- Main plate of a two-lift plate stacker; it locates the unit on a reader.
- Datum: reader frame's top, front face and middle. Points are (sideways, forward) in mm.
- Frame: M6 threads (±50, -8.5), 10 mm pins (±25, -20.5). A plate carrier passes 13 mm up.
- Lift heads: 17 mm wide, centred at ±84.5, from 12.6 to 119 forward, rise through.
- Solenoids, M12x1: (±14.7, 71.5), (±154.3, 71.5).
- Sensors, M8x1: (±135, 101.5), (±159.1, 95.5).
- Deck spacers, 10 mm with M4 screws, feet 7 mm up: (0, 47.5), (±162, 47.5), (0, 124), (±153.5, 140.5); they position the deck.
- Supports below, M5: (±135, 13.5), (±135, 133.5).
- Band above, M3: (±160.5, 26.5), (±160.5, 116.5).
- Stalled lifts push up 139 N each beside their openings.
- Cover mouth: 339 mm wide, 155 mm forward.
- At most 2 kg; spills, ethanol; 150 a year.

Everything that must line up with the reader's carrier hangs on this plate, so it is milled from 6061-T6 with both stations in one set-up, then anodised against spills. Its roughly 400,000 mm³ weigh 1.1 kg; steel would weigh 3.1 kg, over the limit.

A tongue 118 mm wide lies on the reader's frame. One pin enters a round hole, the other a slot 14 mm long, so a small error in pin spacing does not jam it. Both are 10.05 mm wide, measured after anodising, which leaves 0.05 mm of play on 10 mm pins; a width of exactly 10 mm would leave none, and anodising would narrow it further.

At 8 mm thick the plate leaves 5 mm under the carrier, enough for low screw heads. It also leaves 7 mm of M4 thread below the spacers' seats, which are 1 mm deep and 10.1 mm wide to position the deck.

The lift slots are 20 mm wide, 1.5 mm clear on each side of the heads. They leave only 42 mm of plate across the section. If the outer supports alone hold it, both lifts stalling together give 139 x 50.5 = 7.0 N·m there, about 16 MPa.

The model, in build123d:

```python
"""Floor. Its top is z = 0, 8 mm above the reader frame's top; y = 0 lies 71.5 mm forward of the frame's front face, and +y points back to the reader."""

from build123d import *

STATION = 84.5
SHAFT_X = 64.2
WALL = 3.2
SIDE_X = SHAFT_X + WALL
PAWL_X = 7.2
PUSHER_X = 2.4
SPACER_SEAT = 10.1
SPACER_SUNK = 1
FLOOR_T = 8
FLOOR_X = 168.5
FLOOR_BACK = 71.5
FLOOR_FRONT = -82
TONGUE_W, TONGUE_BACK, MOUNT_HOLES = 118, 107, [(-50, 80), (50, 80)]
LOCATOR_D, LOCATOR_HOLE, LOCATOR_SLOT = 10.05, (-25, 92), (25, 92)  # go over the reader's two 10 mm locating pins; width after anodising
SLOT_W, SLOT_FRONT, SLOT_BACK = 20, -51, 60.5
BULK_Y = -58
BULK_T = 8


def pair(x, *rest):
    return [(-x, *rest), (x, *rest)]


STATIONS = (-STATION, STATION)
DECK_SCREWS = [*pair(153.5, -69), (0, -52.5), *pair(162, 24), (0, 24)]
BAND_SCREWS = [*pair(160.5, -45), *pair(160.5, 45)]
FLOOR_SCREWS = [*pair(135, 58), *pair(135, BULK_Y - BULK_T / 2)]
FLOOR_HOLES = [(s + x, y) for s in STATIONS for x, in pair(27) for y in (-33.5, 47.5)]
SIGHT_HOLES = pair(133, 7)
PLATE_SENSORS, MAG_SENSORS = pair(135, -30), pair(STATION + SIDE_X + PAWL_X, -24)  # under the plates and under the magazines that hold them
PUSHERS = [(s + x, 0) for s in STATIONS for x, in pair(SIDE_X + PUSHER_X)]
CLEAR = {2.5: 2.7, 3: 3.4, 4: 4.5, 5: 5.5}


def span(x0, x1, y0, y1, **how):
    with Locations((x0, y0)):
        return Rectangle(x1 - x0, y1 - y0, align=Align.MIN, **how)


def holes(plane, points, d, depth=None, sink=None):
    with Locations(plane), Locations(*points):
        CounterSinkHole(d / 2, sink / 2, depth, 90) if sink else Hole(d / 2, depth)


def floor_outline():
    with BuildSketch() as outline:
        span(-FLOOR_X, FLOOR_X, FLOOR_FRONT, FLOOR_BACK)
        span(-TONGUE_W / 2, TONGUE_W / 2, 0, TONGUE_BACK)  # lies on the reader's frame
        fillet(outline.vertices(), 4.5)
        with Locations(*pair(STATION, (SLOT_FRONT + SLOT_BACK) / 2)):
            RectangleRounded(SLOT_W, SLOT_BACK - SLOT_FRONT, 5, mode=Mode.SUBTRACT)
        with Locations(LOCATOR_SLOT):
            SlotOverall(LOCATOR_D + 4, LOCATOR_D, mode=Mode.SUBTRACT)
    return outline.sketch


with BuildPart() as floor:
    extrude(floor_outline(), -FLOOR_T)
    holes(Plane.XY, FLOOR_SCREWS, CLEAR[5], sink=11.2)
    for points, d in ((FLOOR_HOLES + MOUNT_HOLES, 6.6), (SIGHT_HOLES, 16), (DECK_SCREWS, 4), (BAND_SCREWS, 3), (PLATE_SENSORS + MAG_SENSORS, 8), (PUSHERS, 12)):
        holes(Plane.XY, points, d)
    holes(Plane.XY, DECK_SCREWS, SPACER_SEAT, SPACER_SUNK)
    holes(Plane.XY, [LOCATOR_HOLE], LOCATOR_D)

result = floor.part
```
